- Carries the force of a 16 mm air piston out to a fork: 121 N push, 104 N pull, 60 cycles a minute.
- Datum: the rod's rear end, z forward.
- Piston: socket 6 mm across, 7 deep, sealed on the rod by an O-ring at z 2.5 to 4.5. An M3 bolt enters the rear end by 5.7 mm.
- Bronze bush 6 mm in bore, 6 long, and a rubber seal with wiper lip. Over the stroke they run on the rod from z 8.5 to 32.8.
- Fork: its rear face at z 34.4, with an M4 thread 5.3 long, open in front.
- A knock on an open finger (bush then at z 8.5 to 14.5) puts 263 N of pull and 157 N sideways on the fork at z 44.4, 5.75 mm off the rod's axis on that finger's side. An inward knock on a closed finger (bush then at z 21.2 to 27.2) puts 136 N of push and 248 N sideways there. Both side forces point away from the axis.
- The rod goes through seal and bush rear end first. It must be held from turning from the front, through the fork's thread.
- Dust and grease in front, filtered air behind.
- Needed: 1,000 a year.

Bush and seal run on nearly the whole shank, up to 1.6 mm from the fork, so there is no room for spanner flats. A hexagon socket for a 2 mm key is broached into the threaded end instead.

The rod is turned from stainless 420, which resists damp air and can be hardened. It is hardened, tempered tough, and ground to 5.96 mm, 0.04 under the bush.

The rear end has a 20 degree taper so that it enters the seal without cutting it. It holds a blind M3 thread 6.5 mm deep, more than the bolt's 5.7.

In front, the 6 mm shoulder seats on the fork behind an M4 thread. A relief 3 mm across lets the thread run out and the shoulder seat flat. The joint must be tight: alone, the relief would see (248 x 10 + 136 x 5.75) / 2.65 = 1,231 MPa in a knock on a closed finger. To keep the shoulder shut on its seat, 4.2 to 5.96 mm across, takes a preload of 3262 x 14.0 / 15.7 - 136 = 2,773 N, or about 0.2 x 2.8 x 4 = 2.2 N m. The shank is held in a collet for this, not by the small key. The same knock bends the shank at the bush to (248 x 17.2 + 136 x 5.75) / 20.8 = 243 MPa. A knock on an open finger, where the pull works against the side force, bends it to (157 x 30 - 263 x 5.75) / 20.8 = 154 MPa.

CAD program (OpenSCAD, mm):

```openscad
// Rod.

$fn = 96;
eps = 0.01;

LEAD_IN = 0.3;  // chamfer on bores and shaft ends
SEAL_ANGLE = 20;
DRILL_POINT = 118;
PITCH = 0.5;  // ISO metric coarse thread, M3
THREAD_MOUTH = 0.1;  // countersink beyond a thread's major radius
TAP_RUN_OUT = 1.8;  // pitches drilled past a blind thread
PLAY = 0.04;
BODY_L = 53;
BORE_END = 44;
RING_Z = 1.5;
SCREW_THREAD = 3;
PIVOT_H = 21;
FORK_FLOOR = 4.7;
STEM_L = 5.3;
ROD_D = 6;
ROD_THREAD = 4;
ROD_THREAD_L = 5.3;
ROD_RELIEF_D = 3;
ROD_RELIEF_W = 1.3;
// socket for a 2 mm ISO 2936 key in the threaded end
KEY_AF = 2.03;
KEY_DEPTH = 2;
KEY_DRILL = 2.1;
KEY_DRILLED = 2.6;
KEY_MOUTH = 0.15;
SOCKET_DEPTH = 7;
BOLT_DEPTH = 6.5;
CAP_L = 6.5;
CAP_NOSE_L = 1;
RING_T = 1;
BUMPER_T = 1.5;
CLOSED = -6.8;
OPEN = 5.9;
POSE = 5.3;
PIVOT_Z = BODY_L + PIVOT_H;
CAP_Z = RING_Z + RING_T;
REAR_BUMPER_Z = CAP_Z + CAP_L + CAP_NOSE_L;
PISTON_L = BORE_END - REAR_BUMPER_Z - 2 * BUMPER_T - (OPEN - CLOSED);
PISTON_Z = REAR_BUMPER_Z + BUMPER_T + POSE - CLOSED;
ROD_Z = PISTON_Z + PISTON_L - SOCKET_DEPTH;
JOINT_Z = PIVOT_Z + POSE;
ROD_L = JOINT_Z - FORK_FLOOR - STEM_L - ROD_Z;
SEAL_LEAD = LEAD_IN / tan(SEAL_ANGLE);

d = ROD_D - PLAY;
tip = ROD_L + ROD_THREAD_L;
relief = ROD_L + ROD_RELIEF_W;
start = (ROD_THREAD - ROD_RELIEF_D) / 2;

function point_length(d) = d / 2 / tan(DRILL_POINT / 2);

// A solid of revolution about z, from [diameter, z] corners.
module turned(profile) {
    rotate_extrude()
        polygon([for (p = profile) [p[0] / 2, p[1]]]);
}

// The room of a hole under z = 0: countersunk mouth, finished length, and the drill's run-out and point.
module blind_hole(d, depth, drill, drilled, mouth) {
    turned([
        [0, eps], [d + 2 * mouth, eps], [d + 2 * mouth, 0],
        [d, -mouth], [d, -depth],
        [drill, -depth], [drill, -drilled],
        [0, -drilled - point_length(drill)]
    ]);
}

module tapped_hole(thread, depth) {
    blind_hole(thread, depth, thread - PITCH, depth + TAP_RUN_OUT * PITCH, THREAD_MOUTH);
}

module blank() {
    turned([
        [0, 0], [d - 2 * LEAD_IN, 0], [d, SEAL_LEAD], [d, ROD_L],
        [ROD_RELIEF_D, ROD_L], [ROD_RELIEF_D, relief],
        [ROD_THREAD, relief], [ROD_THREAD, tip - start],
        [ROD_RELIEF_D, tip], [0, tip]
    ]);
}

module pilot() {
    turned([
        [0, eps], [KEY_DRILL + 2 * KEY_MOUTH, eps], [KEY_DRILL + 2 * KEY_MOUTH, 0],
        [KEY_DRILL, -KEY_MOUTH], [KEY_DRILL, -KEY_DRILLED],
        [0, -KEY_DRILLED - point_length(KEY_DRILL)]
    ]);
}

difference() {
    blank();
    mirror([0, 0, 1])
        tapped_hole(SCREW_THREAD, BOLT_DEPTH);
    // A key holds it through the fork: bush and seal run on nearly the whole shank, which has no room for flats
    translate([0, 0, tip])
        pilot();
    translate([0, 0, tip - KEY_DEPTH])
        cylinder(h = KEY_DEPTH + eps, r = KEY_AF / 2 / cos(30), $fn = 6);
}
```
